Design the soft seat of a diaphragm valve for silane and nitrogen, up to 10 bar and -10 to 60 °C. All heights are from the steel floor it stands on, where a 4.6 mm inlet opens on the axis and the outlet bore begins 5.45 mm from it. The seat must also seal the inlet to that floor.

A steel holder surrounds it, with a 9.00 mm bore from 2.0 to 6.35 mm; the holder's flat underside, at 2.0 mm, is clamped down hard. Metal foils close the valve from above. Shut, their lower face is a bowl of about 50 mm radius with its lowest point at 6.35 mm, pressed down with up to 455 N; with 10 bar under them, as little as 225 N of that reaches the seat. Open, it is a dome of 66 mm radius with its top at 7.10 mm. Flow should be as free as the seat allows. We need 3,000 a year.

PCTFE is clean enough for pure gas and soft enough to seal against a foil at this load. I turn it from stress-relieved rod and face both ends, since both seal.

The bore matches the inlet at 4.6 mm and flares to 7.3 mm over the top 2.5 mm, because the opening grows with the mouth's edge: about 0.52 × π × 7.3 = 12 mm² when open. At that diameter the bowl has risen 0.13 mm, so the top stands at 6.48 mm. The land outside the mouth covers 18 mm²; once bedded in, it bears at most 455 / 18 = 25 MPa. Against 10 bar it keeps at least 225 / 18, or about 12 MPa, twelve times the gas pressure.

A 10.5 mm flange lies under the holder and stops short of the outlet. It is 2.08 mm thick in a 2.00 mm space, so the clamp squeezes it by 4 % into a gasket round the inlet. The 9.06 mm body is a press fit in the holder, which leaves no crevice.

The model, in CadQuery:

```python
"""Seat."""

import math
import cadquery as cq

STROKE = 0.75
FINE_BREAK = 0.15
PORT_D = 4.6
SEAT_D, SEAT_FLANGE_D, SEAT_MOUTH, SEAT_FLARE = 9, 10.5, 7.3, 2.5
SEAT_TIGHT = 0.06  # pressed into the holder, so that no crevice is left
SEAT_NIP = 0.08  # the flange is the gasket round the inlet, drawn free: the holder squeezes it by 4 %, with 0.8 kN
RIM_H = 6
GALLERY_H = 2
DOME = 1.1
CROWN_R = 50


def crown(d):
    """Rise of the shut foils' bowl from its lowest point to the diameter d."""
    return CROWN_R - math.sqrt(CROWN_R ** 2 - d ** 2 / 4)


SEAT_H = RIM_H + DOME - STROKE + crown(SEAT_MOUTH)

SEAT_OUTSIDE = [(SEAT_D + SEAT_TIGHT, SEAT_H), (SEAT_D + SEAT_TIGHT, GALLERY_H + SEAT_NIP),
                (SEAT_FLANGE_D, GALLERY_H + SEAT_NIP), (SEAT_FLANGE_D, 0)]
SEAT_INSIDE = [(SEAT_MOUTH, SEAT_H), (PORT_D, SEAT_H - SEAT_FLARE), (PORT_D, 0)]

seat = (
    cq.Workplane("XZ")
    .polyline([(d / 2, z) for d, z in SEAT_OUTSIDE + SEAT_INSIDE[::-1]])
    .close()
    .revolve(360, (0, 0, 0), (0, 1, 0))
    .faces("<Z").edges().chamfer(FINE_BREAK)
    .faces(">Z").edges(cq.selectors.RadiusNthSelector(-1)).chamfer(FINE_BREAK)
)

result = seat
```
